- A pair of these carries a swinging bronze block inside a cart's tower, one on each side of it. The block guides the stay of a lifting arm.
- Datum: the block's swing axis.
- Bronze journal: 11.95 mm in diameter, 9.5 mm long from the block's side; swings through 24 degrees, slowly, by hand.
- Mounting face: a flat upright plate, 12 mm ahead of the axis. Two M4 screws come through it, 11 mm above and below the axis, and reach 7.2 mm past it.
- Side play to the block: 0.2 mm. The outer face must lie 9.7 mm from the block's side, because a locking plunger with a 14 mm flange stops against it on one of the pair.
- Load: 800 N each, toward the mounting face.
- Dry interior. 40 a year.

The load pushes the ear against its mounting plate, so the two screws only locate and clamp it. A plain block is enough: 25 × 9.5 × 32 mm, sawn from aluminium 6061-T6 flat bar, then reamed and tapped in a jig.

The 9.5 mm thickness puts the outer face where the plunger needs it and leaves 0.2 mm at the bronze block. The journal turns straight in a reamed 12 mm bore. Pressure is 800 / (12 × 9.5) = 7 MPa, low for bronze on aluminium at hand speed, so I leave out a bush.

The bore lies 12 mm behind the mounting face. That leaves 6 mm of metal in front of it, 7 mm behind, and 10 mm above and below. The M4 threads are 9 mm deep, for screws that reach 7.2 mm, and their core holes pass the bore with more than 3 mm between. The bore's mouth is chamfered for the journal.

The model, in OpenSCAD:

```openscad
// Trunnion ear.

$fn = 96;

PITCH = 0.7;  // M4, ISO 261 coarse
LEAD_IN = 0.4;  // chamfer at the mouth of every reamed bore
POST = 16;
FRONT_POST_X = 32;
DECK_X = FRONT_POST_X + POST / 2;
CROSS_X = DECK_X - 8;  // the mounting face, measured like TRUNNION_AT from the tower's origin
TRUNNION_AT = [20, 567];
TRUNNION_EAR = [25, 9.5, 32];
EAR_SCREW_D = 4;
EAR_SCREW_Z = 11;
EAR_SCREW_DEPTH = 9;
JOURNAL_D = 12;
SIDES = [-1, 1];  // near, far
eps = 0.01;

foot_x = CROSS_X - TRUNNION_AT[0];

// How deep a blind thread's core hole goes: its tap needs room under the tip.
function core_depth(depth) = depth + 3 * PITCH;

// A threaded hole, from its mouth at the origin up along z.
module tap(d, depth) {
    translate([0, 0, -eps])
        cylinder(h = depth + eps, d = d);
    translate([0, 0, -eps])
        cylinder(h = core_depth(depth) + eps, d = d - PITCH);
}

// A reamed through bore, from its chamfered mouth at the origin up along z.
module ream(d, depth) {
    mouth = d / 2 + LEAD_IN;
    translate([0, 0, -eps])
        cylinder(h = depth + 2 * eps, d = d);
    translate([0, 0, -1])
        cylinder(h = mouth + 1, r1 = mouth + 1, r2 = 0);
}

difference() {
    translate([foot_x - TRUNNION_EAR[0], -TRUNNION_EAR[1] / 2, -TRUNNION_EAR[2] / 2])
        cube(TRUNNION_EAR);

    translate([0, -TRUNNION_EAR[1] / 2, 0])
        rotate([-90, 0, 0])
            ream(JOURNAL_D, TRUNNION_EAR[1]);

    for (s = SIDES)
        translate([foot_x, 0, s * EAR_SCREW_Z])
            rotate([0, -90, 0])
                tap(EAR_SCREW_D, EAR_SCREW_DEPTH);
}
```
